- Carries a servo motor's rotor, brake hub and encoder; 5,000 a year, up to 5000 rpm.
- Stations run from the mounting face, rearward positive.
- Coupling: plain 24 h6, 40 usable, tip at -45.
- Optional oil seal 28 × 40 × 7, from -3 to 4.
- Front bearing 30 × 62 × 16 from 8 to 24, held both ways, with a 1.5 snap ring ahead.
- Rotor packs and end plates: 28 bore, pressed on, from 35 to 111; the packs from 39 to 107 have a 4 wide tongue that sets their angle.
- Brake hub: 20 bore, from 122 to 134, 6 × 6 × 10 key, 1.2 snap ring behind; 9.8 N m.
- Rear bearing 17 × 35 × 10 from 157.6.
- Encoder hub: 1:10 taper, 9 across at 172.5, bore 9.5 deep, M4 centre bolt.
- Loads: 640 N radial at -25, 110 N axial at the tip, 14.3 N m peak.

The order of fitting decides the shape. Diameters rise from both ends to a 36 collar between 24 and 35. The front bearing comes on over the 28 seal land and stops against the collar; rotor, brake hub, rear bearing and encoder come on from the rear.

Stress doesn't govern. At the front bearing's centre the belt load gives 640 × 41 = 26 N m, or 10 MPa, and the keyed sections behind it see about the same, so plain C45 bar is enough. It is turned, then ground on the journals, seal land and taper.

Behind the collar the core seat is 28.04, a press fit. Its keyway is 4 wide, 1.5 deep and open to the rear, so the tongues slide straight in. A 25 neck gives the brake hub a shoulder 2.5 high, and the step from 20 to 17 stops the rear bearing. The taper ends at 181, inside the encoder hub's bore, with an M4 thread 10 deep.

The model, in CadQuery:

```python
"""Shaft."""

from math import radians, tan
import cadquery as cq

LEAD_IN = 0.5
PRESS = 0.04
TAP_DRILL = {3: 2.5, 4: 3.3, 5: 4.2, 6: 5}
PILOT_H = 3
FRONT_BEARING, FRONT_BEARING_AT = (30, 62, 16), 8  # 6206
RETAINER_AT = FRONT_BEARING_AT + FRONT_BEARING[2]
REAR_BEARING = (17, 35, 10)
REAR_BEARING_AT = 157.6
STACK_END, SHEETS, SHEET_T = 107, 136, 0.5
STACK_L = SHEETS * SHEET_T
STACK_AT = STACK_END - STACK_L
CORE_BORE = 28
CORE_KEY = 4
CORE_KEY_SEAT = 1.5
BALANCE_T = 4
HUB_BORE = 20
HUB_L = 12
HUB_AT = 122
KEY = 6
KEY_L = 10
KEY_SEAT = 3.5
SHAFT_D, SHAFT_OUT, SHAFT_USABLE, SEAL_LAND_D, JOURNAL_AT = 24, 45, 40, 28, 4.5
CENTRE_D, CENTRE_CONE, CENTRE_DEPTH = 3.15, 6.7, 7
COLLAR_RING_D, NECK_D, SHAFT_END, EDGE = 36, 25, 181, 0.3
TAPER_D, TAPER = 9, 1 / 10  # the encoder's seat, measured at its hub's mouth
FRONT_CLIP, REAR_CLIP = (28.6, 1.5, 3.5), (19, 1.2, 2.6)  # DIN 471 groove, thickness, height
TIGHT, END_THREAD, END_DRILL = 0.01, 10, 13
CODE_HUB_AT = 172.5


def half_section(points):
    """Radius and height of each corner, as a sketch to revolve about Z."""
    return cq.Workplane("XZ").polyline(points).close()


def blind_hole(d, depth, drill=None, drill_depth=None):
    """A hole down from z = 0 that ends in the drill's point; if tapped, d is the thread and the tap drill goes deeper."""
    r, deep = (drill or d) / 2, drill_depth or depth
    step = [(d / 2, -depth), (r, -depth)] if drill else []
    return half_section([(0, 0), (d / 2, 0), *step, (r, -deep), (0, -deep - r * tan(radians(20)))]).revolve()


def tapped(size, thread, drill):
    return blind_hole(size, thread, TAP_DRILL[size], drill)


def countersink(d):
    """A 60 degree cone down from z = 0."""
    return half_section([(0, 0), (d / 2, 0), (0, -d / 2 / tan(radians(30)))]).revolve()


FRONT_JOURNAL, REAR_JOURNAL = FRONT_BEARING[0] + TIGHT, REAR_BEARING[0] + TIGHT
CORE_FROM, CORE_TO = STACK_AT - BALANCE_T, STACK_END + BALANCE_T
STUB_AT = REAR_BEARING_AT + REAR_BEARING[2] + 1
HUB_END = HUB_AT + HUB_L
SEAL_LAND = (LEAD_IN - PILOT_H, JOURNAL_AT - EDGE)
SHAFT_FRONT = [(SHAFT_D / 2 - LEAD_IN, -SHAFT_OUT), (SHAFT_D / 2, LEAD_IN - SHAFT_OUT), (SHAFT_D / 2, SHAFT_USABLE - SHAFT_OUT + 1), (SHAFT_D / 2 + 1, -PILOT_H),
               (SEAL_LAND_D / 2 - EDGE, -PILOT_H), *[(SEAL_LAND_D / 2, z) for z in SEAL_LAND], (FRONT_JOURNAL / 2 - EDGE, SEAL_LAND[1]),
               (FRONT_JOURNAL / 2, JOURNAL_AT), (FRONT_JOURNAL / 2, RETAINER_AT), (COLLAR_RING_D / 2 - EDGE, RETAINER_AT), (COLLAR_RING_D / 2, RETAINER_AT + EDGE)]


def taper_r(station):
    return (TAPER_D - TAPER * (station - CODE_HUB_AT)) / 2


def stepped(steps):
    """Corners of a shaft from its thin end: each step is a diameter, the station where it begins, and its lead-in."""
    corners = []
    for (d, at, edge), (_, to, _) in zip(steps, steps[1:]):
        corners += [(d / 2 - edge, at), (d / 2, at - edge), (d / 2, to)]
    return corners + [(steps[-1][0] / 2, steps[-1][1])]


SHAFT_TAPER = [(taper_r(station), station) for station in (SHAFT_END - EDGE, STUB_AT)]
SHAFT_REAR = [(SHAFT_TAPER[0][0] - EDGE, SHAFT_END), *SHAFT_TAPER, *stepped([(REAR_JOURNAL, STUB_AT, LEAD_IN), (HUB_BORE - 2 * TIGHT, REAR_BEARING_AT, 0.2), (NECK_D, HUB_AT, LEAD_IN),
                                                                            (CORE_BORE + PRESS, CORE_TO + 1, LEAD_IN), (COLLAR_RING_D, CORE_FROM, 0)])]
CORE_KEY_RUN = (STACK_AT - 1, CORE_TO + 2)
CLIP_GROOVES = [(FRONT_CLIP[0], FRONT_BEARING_AT - FRONT_CLIP[1] - 0.1, FRONT_BEARING_AT), (REAR_CLIP[0], HUB_END, HUB_END + REAR_CLIP[1] + 0.1)]
KEY_AT = HUB_AT + HUB_L / 2

shaft = half_section([(0, -SHAFT_OUT), *SHAFT_FRONT, *SHAFT_REAR[::-1], (0, SHAFT_END)]).revolve()
for d, start, end in CLIP_GROOVES:
    shaft = shaft.cut(half_section([(d / 2, start), (d, start), (d, end), (d / 2, end)]).revolve())

for tool in (blind_hole(CENTRE_D, CENTRE_DEPTH), countersink(CENTRE_CONE)):
    shaft = shaft.cut(tool.rotate((0, 0, 0), (1, 0, 0), 180).translate((0, 0, -SHAFT_OUT)))

for tool in (tapped(4, END_THREAD, END_DRILL), countersink(5)):  # the encoder's centre bolt
    shaft = shaft.cut(tool.translate((0, 0, SHAFT_END)))

hub_keyway = (
    cq.Workplane("XZ", origin=(0, HUB_BORE / 2 - KEY_SEAT, KEY_AT))
    .slot2D(KEY_L, KEY, 90)
    .extrude(-KEY)
)
core_keyway = (  # clocks the rotor's packs
    cq.Workplane("XZ", origin=(0, CORE_BORE / 2 - CORE_KEY_SEAT, sum(CORE_KEY_RUN) / 2))
    .slot2D(CORE_KEY_RUN[1] - CORE_KEY_RUN[0] + CORE_KEY, CORE_KEY, 90)
    .extrude(-CORE_KEY)
)

result = shaft.cut(hub_keyway).cut(core_keyway)
```
